This is the base of a small indoor robot car that pupils bolt together with M3 screws; 5,000 are needed a year. Measure from the middle of its top face, x to the rear. On top it takes cell holders at x = 30 and 40, y = ±20; feeler arms at x = -30 and -40, y = ±40, whose screws sit up to 0.35 mm off; and a board block at x = -40 and -10, y = 20. A sensor hanger bolts underneath at x = -40, y = 0 and -20. Upright faces at y = ±48 take blocks with screws at x = -30, -10, 20 and 40, 12 mm below the top; a switch strip also uses x = 0 and 30 on the right. Gearboxes hang outside these faces, from 25 mm below the top. Further pieces should fit at 10 mm pitch. Each side carries 3 N upward at y = 69.5 and 3 N sideways, 73 mm down.

All the positions fall on a 10 mm grid with rows 20 mm apart, so I punch the whole grid: five rows of nine on top and nine holes in each side. One sheet folded into a channel gives the top and both upright faces, with no brackets.

The load bends the top at its outer row of holes: 3 × 73 + 3 × 29.5 = 307 N·mm. If only half the length works, 28 mm of 1 mm sheet is left between the holes, and the stress is about 65 MPa. Soft DC01 steel yields at 140 MPa or more, so 1 mm is enough.

The holes are 4 mm, which gives an M3 screw 0.5 mm each way and covers the arms' offset. The flanges are 19 mm deep: 5 mm of metal stays below the holes, and 6 mm of air above the gearboxes. The flange holes start 8 mm below the bend, so folding doesn't pull them oval. With 63 holes a piece, a progressive die pays. The lower corners are rounded to 4.5 mm for pupils' hands.

The model, in OpenSCAD:

```openscad
// Deck. A channel with its top face at z = 0.

$fn = 96;

PITCH = 10;
DECK_L = 93;
DECK_W = 98;
SHEET = 1;
BEND_R = 1;
FLANGE_H = 19;
FLANGE_R = 4.5;
FLANGE_HOLE_DROP = 12;
DECK_HOLE = 4;
COLUMNS = 9;
ROWS = 5;
ROW_PITCH = 20;
eps = 0.01;

module rounded_rectangle(w, h, r) {
    offset(r = r)
        square([w - 2 * r, h - 2 * r], center = true);
}

// Bent sheet seen along x, closed below the flanges
module section() {
    translate([0, -FLANGE_H])
        difference() {
            rounded_rectangle(DECK_W, 2 * FLANGE_H, BEND_R + SHEET);
            rounded_rectangle(DECK_W - 2 * SHEET, 2 * (FLANGE_H - SHEET), BEND_R);
        }
}

// Flange outline seen along y, with rounded lower corners
module flange_outline() {
    hull() {
        for (side = [-1, 1])
            translate([side * (DECK_L / 2 - FLANGE_R), FLANGE_R - FLANGE_H])
                circle(r = FLANGE_R);
        translate([-DECK_L / 2, FLANGE_R - FLANGE_H])
            square([DECK_L, FLANGE_H - FLANGE_R + eps]);
    }
}

module channel() {
    intersection() {
        rotate([90, 0, 90])
            linear_extrude(DECK_L + 2 * eps, center = true)
                section();
        rotate([90, 0, 0])
            linear_extrude(DECK_W + 2 * eps, center = true)
                flange_outline();
    }
}

difference() {
    channel();

    // Deck holes
    for (i = [0 : COLUMNS - 1], j = [0 : ROWS - 1])
        translate([(i - (COLUMNS - 1) / 2) * PITCH, (j - (ROWS - 1) / 2) * ROW_PITCH, -SHEET - eps])
            cylinder(d = DECK_HOLE, h = SHEET + 2 * eps);

    // Flange holes
    for (i = [0 : COLUMNS - 1])
        translate([(i - (COLUMNS - 1) / 2) * PITCH, 0, -FLANGE_HOLE_DROP])
            rotate([90, 0, 0])
                cylinder(d = DECK_HOLE, h = DECK_W + 2 * eps, center = true);
}
```
